Twelve of these upright frames a year join the wing saddle, floor and skin of a small aircraft's pod, and in a 5 g turn the saddle pulls up on each one with about 125 N through two tabs. Measured from the belly's underside on the centreline, the pod's inside is a half ellipse about 133 half-wide and 164 high, the floor's top is at 1 with 16 x 3 tab slots at x ±104, and a hatch rests at 118. The skin comes down over the frame from above and ends on the floor in a flange 1 thick, with its inner edges at x ±128. It receives 6 mm square longerons at (±22, 10) and (±46, 81), saddle tabs 12 x 6 at (±30, 87), keel tabs 3 x 8 at (±40, 9) and a tray tab 16 x 3 at (0, 14.5), carries a receiver shelf with its underside at 130 and a 16 x 3 slot, backs a plug well up to height 16 at x -94 to -50, and must let cables through at the middle and both sides.

A flat frame with nine slots suits laser-cut plywood, 3 mm thick. The saddle's pull is about 62 N a tab, and on 12 x 3 mm of edge that is 1.7 MPa, low for birch.

Above about 47 mm the outline follows the skin and leaves 0.1 mm for glue at the rear face, and about 0.5 at the front, where the pod is wider. Below that it runs straight down at x ±127.3, up to 5.6 mm inside the skin at the rear face, so that the skin's flange can pass; there the skin is not glued to the frame. The outline stops at 115 mm, under the hatch. Only a 40 mm wide tower goes on up to 130, where a 16 mm tab enters the shelf. Slots have 0.1 mm of play, and those for the longerons and keels 0.2.

Three windows save weight and pass the cables. The middle one is 88 mm wide low down and narrows to 34 mm above, which leaves wood round the saddle's tabs and the upper longerons. The side windows start at 16 mm, so the wood below them backs the plug well over its whole height.

The part in CadQuery (millimetres):

```python
"""Main frame, drawn flat: x runs to the right, y is the height above the belly's underside, and z runs aft from the front face.

In the functions, y is the place along the pod.
"""

import math
import cadquery as cq

GLUE = 0.1  # bond line
WING_BOLT_X = 30
POD_W, POD_H = 276, 168
STERN_W, STERN_H = 110, 108
CROWN_Y = 150
STERN_Y = -220
NOSE_REACH = 338  # half axis of the nose's ellipse
POD_WALL = 1
FLANGE_W = 6
FLOOR_T, PLY, THICK_PLY = 1, 3, 6
MAIN_FRAME_Y = 100  # front face
FRAME_BORDER, FRAME_SILL = 9, 22
FRAME_TOP = 115
TOWER_TOP = 130
TOWER_W = 40
TAB = 16
FLOOR_TABS = (-104, 104)
STICK = 6
STICK_X = 22
STICK_PLAY = 0.2
LOWER_STICK_H = FLOOR_T + THICK_PLY
TRAY_H = LOWER_STICK_H + STICK
SADDLE_H, SADDLE_RAIL = 84, 12
NOSE_STICK_X = 46
NOSE_STICK_H = SADDLE_H - STICK
KEEL_TAB = (9, 8)
ARCH_BOLTS = (80, 25)
KEEL_X = ARCH_BOLTS[0] / 2  # a keel stands over each pair of the landing gear's bolts
SIDES = (-1, 1)


def pod_size(y, inset=0):
    """Half width and height of the pod at y, that far inside the skin: an ellipsoid ahead of the crown, an S-curve behind."""
    def skin(y):
        if y > CROWN_Y:
            full = math.sqrt(1 - ((y - CROWN_Y) / NOSE_REACH) ** 2)
            return POD_W / 2 * full, POD_H * full
        full = (1 + math.cos(math.pi * (CROWN_Y - y) / (CROWN_Y - STERN_Y))) / 2
        return (STERN_W + (POD_W - STERN_W) * full) / 2, STERN_H + (POD_H - STERN_H) * full

    return tuple(here - inset * math.hypot(1, ahead - behind) for behind, here, ahead in zip(skin(y - 0.5), skin(y), skin(y + 0.5)))


def rounded_polygon(points, radius):
    face = cq.Sketch().polygon([*points, points[0]]).vertices().fillet(radius).reset()
    return cq.Workplane("XY").placeSketch(face).extrude(PLY)


def slots(places, width, height, play=GLUE):
    """Slots for tabs or sticks of that size, with their bond line."""
    return cq.Workplane("XY").pushPoints(places).rect(width + play, height + play).extrude(PLY)


def stick_holes(height, x=STICK_X):
    return slots([(side * x, height + STICK / 2) for side in SIDES], STICK, STICK, STICK_PLAY)


def frame_outline(y, top, wall=POD_WALL):
    """A frame whose front face is at y: it fits the skin, clears the shell's flange, and has tabs into the floor."""
    a, b = min(pod_size(y, wall + GLUE), pod_size(y - PLY, wall + GLUE))
    foot = min(pod_size(y, FLANGE_W + 0.5)[0], pod_size(y - PLY, FLANGE_W + 0.5)[0])
    band = cq.Workplane("XY").center(0, (FLOOR_T + top) / 2).rect(2 * foot, top - FLOOR_T).extrude(PLY)
    tabs = cq.Workplane("XY").pushPoints([(x, FLOOR_T) for x in FLOOR_TABS]).rect(TAB, 2 * FLOOR_T).extrude(PLY)
    return (
        cq.Workplane("XY")
        .ellipse(a, b)
        .extrude(PLY)
        .intersect(band)
        .union(tabs)
        .cut(stick_holes(LOWER_STICK_H))
    )


def side_window(y, inner):
    """The right window of a frame, outside the edge given by those points, from its foot up."""
    a, b = pod_size(y, FRAME_BORDER)
    low, high = inner[0][1], inner[-1][1]
    edge = [(min(a * math.sqrt(1 - (h / b) ** 2), a - FLANGE_W), h) for h in (low + (high - low) * k / 3 for k in range(4))]
    return rounded_polygon([*edge, *inner[::-1]], 4)


def saddle_slots():
    return slots([(side * WING_BOLT_X, SADDLE_H + THICK_PLY / 2) for side in SIDES], SADDLE_RAIL, THICK_PLY)


def keel_slots():
    return slots([(side * KEEL_X, KEEL_TAB[0]) for side in SIDES], PLY, KEEL_TAB[1], STICK_PLAY)


# the tower under the satellite receiver
tower_h = TOWER_TOP - FRAME_TOP
tower = (
    cq.Workplane("XY")
    .box(TOWER_W, tower_h, PLY, centered=(True, False, False))
    .union(cq.Workplane("XY").box(TAB, tower_h + PLY, PLY, centered=(True, False, False)))
    .translate((0, FRAME_TOP, 0))
)

window = side_window(MAIN_FRAME_Y, [(NOSE_STICK_X + 9, h) for h in (FRAME_SILL - 6, FRAME_TOP - FRAME_BORDER)])

result = (
    frame_outline(MAIN_FRAME_Y, FRAME_TOP)
    .union(tower)
    .cut(window)
    .cut(window.mirror("YZ"))
    .cut(rounded_polygon([(-44, FRAME_SILL), (44, FRAME_SILL), (44, 66), (17, 78), (17, 106), (-17, 106), (-17, 78), (-44, 66)], 4))
    .cut(slots([(0, TRAY_H + PLY / 2)], TAB, PLY))
    .cut(keel_slots())
    .cut(saddle_slots())
    .cut(stick_holes(NOSE_STICK_H, NOSE_STICK_X))
)
```
